This pinion drives a robot gearbox from a servo motor's shaft. z starts at its free tip.

The mating gear fixes the teeth: 13, module 1.5, 20°, profile shift 0.35, thinned by 0.1 mm, from z = 0 to 27.5. The steel shaft has a ground socket of 16.00 mm, with its mouth at z = 32.5 and its floor at 65.5; around the socket the shaft is 24 to 30 mm across. An M5 x 70 cap screw, head 8.5 mm across, runs through the pinion into a thread behind the floor. It must not stand out at the tip, which is pushed blind into mesh.

Peak torque is 22 N m, which puts 2,400 N on the teeth, in both directions. The gearbox runs in oil. We can't grind or hone teeth after hardening, yet they must run true to the shaft. 4,000 a year.

Since the flanks stay as hardened, the order of work makes them run true. The piece is turned and hobbed in 16MnCr5 and case-hardened. Then it is held on the pitch circle of its teeth while the shank is ground.

The shank is 16.03 mm, 0.03 mm tight over about 30 mm. At some 117 MPa and a friction of 0.1 it carries about 144 N m, over six times the peak, so it needs no key.

Between teeth and shank lies a neck of 14.5 mm with a 2 mm radius. Neck and shank are both smaller than the 16.8 mm root circle, so the hob runs out freely. The load's lever to the neck is 15.75 mm, and bending there is 2,400 × 15.75 / 293 = 129 MPa.

A 5.5 mm hole takes the screw, and a 9 mm counterbore sinks its head 0.5 mm below the tip. The tips of the teeth are chamfered by 2.5 mm to find the mesh.

The model, in FreeCAD:

```python
"""Pinion. z starts at the tip."""

import FreeCAD as App
import Part
from FreeCAD import Vector
from math import acos, cos, degrees, pi, radians, sin, sqrt, tan

LEAD_IN = 0.5
PRESS = 0.03
MODULE, PINION_TEETH, SHIFT, PRESSURE_ANGLE, BACKLASH = 1.5, 13, 0.35, 20, 0.1
PINION_D = MODULE * (PINION_TEETH + 2 + 2 * SHIFT)
ROOT_D = PINION_D - 4.5 * MODULE
PINION_X, PINION_L, TIP_CHAMFER = -57, 27.5, 2.5
NECK_D, NECK_L = 14.5, 4
SHANK_OUT = 1
SHANK_D, SHANK_L = 16, 33  # one ground seat, pressed to the socket's floor; it carries about 144 N m
PINION_HOLE_D = 5.5
PINION_CBORE_D, PINION_CBORE_L = 9, 5.5
NOSE_X = PINION_X + PINION_L + NECK_L + SHANK_OUT
RELIEF_W = 2


def polar(r, angle):
    return Vector(r * cos(radians(angle)), r * sin(radians(angle)), 0)


def half_section(outline):
    """The outline's (diameter, z) points on the -X side, closed by the neck's arc."""
    points = [Vector(-d / 2, 0, z) for d, z in outline]
    neck = Part.Arc(points[-1], Vector(-NECK_D / 2, 0, NECK_Z), points[0])
    return Part.Face(Part.Wire(Part.makePolygon(points).Edges + [neck.toShape()]))


SOCKET_X = NOSE_X + SHANK_L
NECK_Z = PINION_L + NECK_L / 2
PINION_END_Z = SOCKET_X - PINION_X
NECK_END_Z = NECK_Z + sqrt((NECK_L / 2) ** 2 - ((NECK_D + NECK_L - SHANK_D - PRESS) / 2) ** 2)
PINION_SHANK = [(SHANK_D + PRESS, NECK_END_Z), (SHANK_D + PRESS, PINION_END_Z - RELIEF_W), (SHANK_D - 1, PINION_END_Z)]
PINION_BORE = [(PINION_HOLE_D, PINION_END_Z), (PINION_HOLE_D, PINION_CBORE_L),
               (PINION_CBORE_D, PINION_CBORE_L), (PINION_CBORE_D, 0)]
PINION_HEAD = [(PINION_D - 2 * TIP_CHAMFER, 0), (PINION_D, TIP_CHAMFER * tan(radians(35))),
               (PINION_D, PINION_L - LEAD_IN), (PINION_D - 2 * LEAD_IN, PINION_L), (NECK_D + NECK_L, PINION_L)]


def tooth_gap():
    """One gap between two involute teeth, centred on the X axis."""
    angle = radians(PRESSURE_ANGLE)
    pitch_r = MODULE * PINION_TEETH / 2
    base_r = pitch_r * cos(angle)
    thick = MODULE * (pi / 2 + 2 * SHIFT * tan(angle)) - BACKLASH

    def flank(r):
        roll = acos(min(1, base_r / r))
        return polar(r, degrees(thick / 2 / pitch_r + tan(angle) - angle - tan(roll) + roll) - 180 / PINION_TEETH)

    points = [flank(base_r + (PINION_D / 2 + 0.4 - base_r) * (k / 6) ** 1.5) for k in range(7)]
    mirrored = [Vector(p.x, -p.y, 0) for p in points]
    side = Part.BSplineCurve()
    side.interpolate(points)
    other_side = Part.BSplineCurve()
    other_side.interpolate(mirrored)
    curves = [
        side,
        Part.LineSegment(points[-1], mirrored[-1]),
        other_side,
        Part.Arc(mirrored[0], Vector(ROOT_D / 2, 0, 0), points[0]),
    ]
    return Part.Face(Part.Wire([c.toShape() for c in curves]))


# the seam at -X falls in a tooth gap
pinion = half_section(PINION_SHANK + PINION_BORE + PINION_HEAD).revolve(Vector(0, 0, 0), Vector(0, 0, 1), 360)

gap = tooth_gap().extrude(Vector(0, 0, NECK_Z))
gaps = [gap.rotated(Vector(0, 0, 0), Vector(0, 0, 1), (2 * k + 1) * 180 / PINION_TEETH) for k in range(PINION_TEETH)]
pinion = pinion.cut(gaps)

result = pinion
Part.show(result)
```
